Four of these sit in each mower, 2,000 a year, and each carries the magnet by which a sensor reads how far the shell has moved on its rubber cushion; the same part ends that movement. From the cushion's axis, an M8 stud passes through it and a 4 mm pin stands at x −12.5; a nut-like spacer 22 mm across flats clamps it on the cushion's 30 mm top, and a 10 × 3 mm magnet hangs under it at x 27. Two fixed upright walls, 4 mm thick with inner faces at y ±24, have notches 24 mm wide whose floors lie 3 mm below its underside: it must meet them after 6 mm of travel in x or y and 3 mm downward, taking 200 N either way, outdoors.

Stainless 304 suits this plate because it is practically non-magnetic, so it leaves the magnet's field to the sensor, and it does not rust. The outline is flat and laser-cut from 3 mm sheet.

A 36 mm square leaves 6 mm to each wall in y. Two tabs 12 mm wide lie in the 24 mm notches, which gives 6 mm each way in x, and they land on the notch floors after 3 mm. The tabs reach y ±34. When the flag has moved 6 mm, the far tab still spans the whole wall and cannot slip out of its notch.

Pressed down with 200 N, each tab carries 100 N about 8 mm from the square's edge: 800 / 18 mm³ = 44 MPa.

An arm 16 mm wide carries the magnet. The 4.2 mm hole on the pin keeps the arm over its sensor while the spacer is tightened.

The part in CadQuery (millimetres):

```python
"""Magnet flag."""

import cadquery as cq

CUSHION_PIN = 4
CUSHION_PIN_X = -12.5
FLAG_T, FLAG_REACH, FLAG_HALF, FLAG_TAB = 3, 27, 18, 12
SWAY = 6
PLATE = 4
MOUNT_HOLES = [((0, 0), 8.4), ((CUSHION_PIN_X, 0), CUSHION_PIN + 0.2)]


def make_magnet_flag():
    """Located by the cushion's stud and clocked by its pin; its two tabs lie in the notches of the mount's stop."""
    flag = (
        cq.Workplane("XY")
        .rect(2 * FLAG_HALF, 2 * FLAG_HALF)
        .extrude(FLAG_T)
        .edges("|Z")
        .fillet(2)
    )
    tabs = (
        cq.Workplane("XY")
        .rect(FLAG_TAB, 2 * (FLAG_HALF + 2 * SWAY + PLATE))
        .extrude(FLAG_T)
        .edges("|Z")
        .fillet(2)
    )
    reach = (
        cq.Workplane("XY")
        .center(FLAG_REACH / 2, 0)
        .slot2D(FLAG_REACH + 16, 16)
        .extrude(FLAG_T)
    )
    flag = flag.union(tabs).union(reach)
    for at, d in MOUNT_HOLES:
        flag = flag.cut(cq.Workplane("XY").moveTo(*at).circle(d / 2).extrude(FLAG_T))
    return flag


result = make_magnet_flag()
```
